Design one door lever that serves both outside and inside. Distances are from the door's face, on the axis.

It pushes onto a sleeve 19.9 across that ends at 34.8. The sleeve has four grooves, 3.6 wide and cut down to radius 8.2, 30 degrees either side of vertical. A sprung catch tongue, 6 wide and 2 thick, stands 2 out of the sleeve at 24, on the latch side.

Outside, the lever also encloses a key cylinder from 35 to 65, 15.5 across, with a fin 5 wide reaching radius 19 on the hinge side; its 14.5 head shows at the front. Inside, a button of the same diameters takes its place. The rose's cover ends at 17.

The grip points away from the latch. Its end should come within 20 of the door, so that sleeves and straps don't catch. Service loads are a 400 N pull, 50 from the axis, and 25 N m. Outdoors; 10,000 a year.

The neck has to hold splines, a cylinder with its fin and a window for the catch, which makes it a casting. Zinc, die cast, polished and satin chrome plated, gives all that at 10,000 a year.

Four ribs in the bore fill the sleeve's grooves. Their draft closes to 0.08 mm at the sleeve's end, so the lever sits without much shake. The window for the tongue is 6.4 x 2.2. A 3 mm front wall holds the cylinder in and has a hole for its head.

The grip is 8 thick and tapers from 24 to 19 high. A rib under its root covers the fin and stiffens the joint. Just past that rib, 23 from the axis, a 400 N pull gives 400 x 27 / 206 = 52 MPa, modest for zinc.

The end curves back to 14 mm from the door. The lever reaches about 112 from its axis. The die parts along the middle of the grip, with a slide for the window.

The part in FreeCAD (millimetres):

```python
"""Lever. Splined neck, rib over the cylinder's fin, tapering grip, and a hook that returns toward the door."""

from math import asin, cos, degrees, radians, sin, tan

import FreeCAD as App
import Part
from FreeCAD import Vector

BORE = 20
SPLINE_W = 3.6
SPLINE_R = 8.2
SPLINE_ANGLES = (60, 120, 240, 300)
ROSE_H = 17
FLOAT = 1  # room on the inner side for a thicker or thinner leaf
LEVER_FOOT, LEVER_FACE, NECK_R, GRIP_T = ROSE_H + FLOAT, 68, 15, 8
GRIP_ROOT, GRIP_END, GRIP_L, HOOK_R, HOOK_ANGLE, HOOK_GAP, HOOK_EDGE = 24, 19, 83, 20, 80, 14, 2.5
GRIP_Z = LEVER_FACE - 0.5 - GRIP_T / 2
PLUG_HEAD, LEVER_WALL = 14.5, 3
CYLINDER_L = 30
FIN_R = 19
FIN_T = 5
CYLINDER_Z = LEVER_FACE - LEVER_WALL - CYLINDER_L
CATCH_Z = 24
CATCH_T = 2
TONGUE_W = 6
Z_AXIS = Vector(0, 0, 1)


def splined(d, play, z):
    """Section of a sleeve, or with play of the hole that drives it."""
    half = SPLINE_W / 2 - play
    floor = SPLINE_R + play
    opening = asin(half / (d / 2))
    rim = d / 2 * cos(opening)
    edges = []
    for angle, following in zip(SPLINE_ANGLES, SPLINE_ANGLES[1:] + (SPLINE_ANGLES[0] + 360,)):
        turned = App.Rotation(Z_AXIS, angle)
        corners = [(rim, -half), (floor, -half), (floor, half), (rim, half)]
        notch = Part.makePolygon([turned.multVec(Vector(x, y, z)) for x, y in corners])
        start, end = angle + degrees(opening), following - degrees(opening)
        edges += notch.Edges
        edges.append(Part.makeCircle(d / 2, Vector(0, 0, z), Z_AXIS, start, end))
    return Part.Wire(edges)


def catch_window():
    length = 2 * BORE
    sections = []
    for offset in (0, length):
        draft = 2 * offset * tan(radians(2))
        y = (TONGUE_W + 0.4 + draft) / 2
        z = (CATCH_T + 0.2 + draft) / 2
        corners = [(-y, -z), (y, -z), (y, z), (-y, z), (-y, -z)]
        sections.append(
            Part.makePolygon([Vector(SPLINE_R + offset, v, CATCH_Z + w) for v, w in corners])
        )
    return Part.makeLoft(sections, True, True)


def slot(length, x):
    """Section of the grip, across the x axis."""
    r = GRIP_T / 2
    y = length / 2 - r
    top, bottom = GRIP_Z + r, GRIP_Z - r
    return Part.Wire(
        [
            Part.makeLine(Vector(x, -y, top), Vector(x, y, top)),
            Part.Arc(
                Vector(x, y, top), Vector(x, length / 2, GRIP_Z), Vector(x, y, bottom)
            ).toShape(),
            Part.makeLine(Vector(x, y, bottom), Vector(x, -y, bottom)),
            Part.Arc(
                Vector(x, -y, bottom), Vector(x, -length / 2, GRIP_Z), Vector(x, -y, top)
            ).toShape(),
        ]
    )


def drafted_block(length, width, radius, x, top, bottom, angle):
    """Block with round corners, centred on x, its sides closing by angle from top to bottom."""
    a, b = length / 2 - radius, width / 2 - radius
    sections = []
    for z in (top, bottom):
        r = radius - (top - z) * tan(radians(angle))
        arcs = [
            Part.makeCircle(r, Vector(x + i * a, j * b, z), Z_AXIS, start, start + 90)
            for i, j, start in ((1, 1, 0), (-1, 1, 90), (-1, -1, 180), (1, -1, 270))
        ]
        edges = []
        for arc, following in zip(arcs, arcs[1:] + arcs[:1]):
            edges.append(arc)
            edges.append(Part.makeLine(arc.lastVertex().Point, following.firstVertex().Point))
        sections.append(Part.Wire(edges))
    return Part.makeLoft(sections, True, True)


def edges_within(shape, low, high):
    """Edges that lie wholly in the box from low to high."""
    box = App.BoundBox(*low, *high)
    return [edge for edge in shape.Edges if box.isInside(edge.BoundBox)]


room = LEVER_FACE - LEVER_WALL

# grip, bend and tip of the hook
grip_end = slot(GRIP_END, -GRIP_L)
grip = Part.makeLoft([slot(GRIP_ROOT, 0), grip_end], True, True)
hook_centre, hook_axis = Vector(-GRIP_L, 0, GRIP_Z - HOOK_R), Vector(0, -1, 0)
bend = Part.Face(grip_end).revolve(hook_centre, hook_axis, HOOK_ANGLE)
turn = radians(HOOK_ANGLE)
tip = Part.Face(grip_end.rotated(hook_centre, hook_axis, HOOK_ANGLE)).extrude(
    Vector(-cos(turn), 0, -sin(turn)) * GRIP_Z
)
below = Part.makeBox(100, 100, GRIP_Z, Vector(-GRIP_L - 50, -50, HOOK_GAP - GRIP_Z))
part = grip.fuse(bend).fuse(tip).cut(below).removeSplitter()
part = part.makeFillet(
    HOOK_EDGE,
    edges_within(
        part,
        (-GRIP_L - 2 * HOOK_R, -GRIP_END, HOOK_GAP - 1),
        (-GRIP_L, GRIP_END, HOOK_GAP + 1),
    ),
)

# rib over the fin, its inner end buried in the neck
rib = drafted_block(FIN_R, FIN_T + 6.5, 3, -4 - FIN_R / 2, GRIP_Z, LEVER_FOOT, 1)
grip_bottom = GRIP_Z - GRIP_T / 2
part = part.fuse(rib).removeSplitter()
part = part.makeFillet(
    1.5,
    edges_within(
        part,
        (-FIN_R - 5, -FIN_T - 1, grip_bottom - 0.5),
        (-3, FIN_T + 1, grip_bottom + 0.5),
    ),
)

# neck, rounded where the grip and the rib run into it
profile = Part.makePolygon(
    [
        Vector(0, 0, LEVER_FOOT),
        Vector(NECK_R - 0.8, 0, LEVER_FOOT),
        Vector(NECK_R, 0, GRIP_Z),
        Vector(NECK_R - 0.2, 0, LEVER_FACE),
        Vector(0, 0, LEVER_FACE),
        Vector(0, 0, LEVER_FOOT),
    ]
)
neck = Part.Face(profile).revolve(Vector(0, 0, 0), Z_AXIS, 360)
neck = neck.makeFillet(
    2,
    edges_within(
        neck,
        (-NECK_R, -NECK_R, LEVER_FACE - 1),
        (NECK_R, NECK_R, LEVER_FACE + 1),
    ),
)
part = part.fuse(neck).removeSplitter()
part = part.makeFillet(
    1,
    edges_within(
        part,
        (-NECK_R - 1, -NECK_R, LEVER_FOOT - 1),
        (-5, NECK_R, LEVER_FACE + 1),
    ),
)

# four ribs drive the sleeve and centre the cylinder; their draft closes on the sleeve's end
sections = []
for z in (LEVER_FOOT, room):
    play = (CYLINDER_Z - z) * tan(radians(0.6))
    sections.append(splined(BORE + 2 * play, 0.08 + play, z))
part = part.cut(Part.makeLoft(sections, True, True))

fin_slot = drafted_block(
    FIN_R + 0.3, FIN_T + 0.3, 0.5, -(FIN_R + 0.3) / 2, room, LEVER_FOOT - 1, -0.8
)
plug_hole = Part.makeCylinder((PLUG_HEAD + 0.3) / 2, LEVER_WALL, Vector(0, 0, room))
sink_r = (PLUG_HEAD + 5) / 2
sink_h = sink_r / tan(radians(120 / 2))
countersink = Part.makeCone(0, sink_r, sink_h, Vector(0, 0, LEVER_FACE - sink_h))
part = part.cut(fin_slot).cut(plug_hole).cut(countersink).cut(catch_window())

result = part.removeSplitter()
Part.show(result)
```
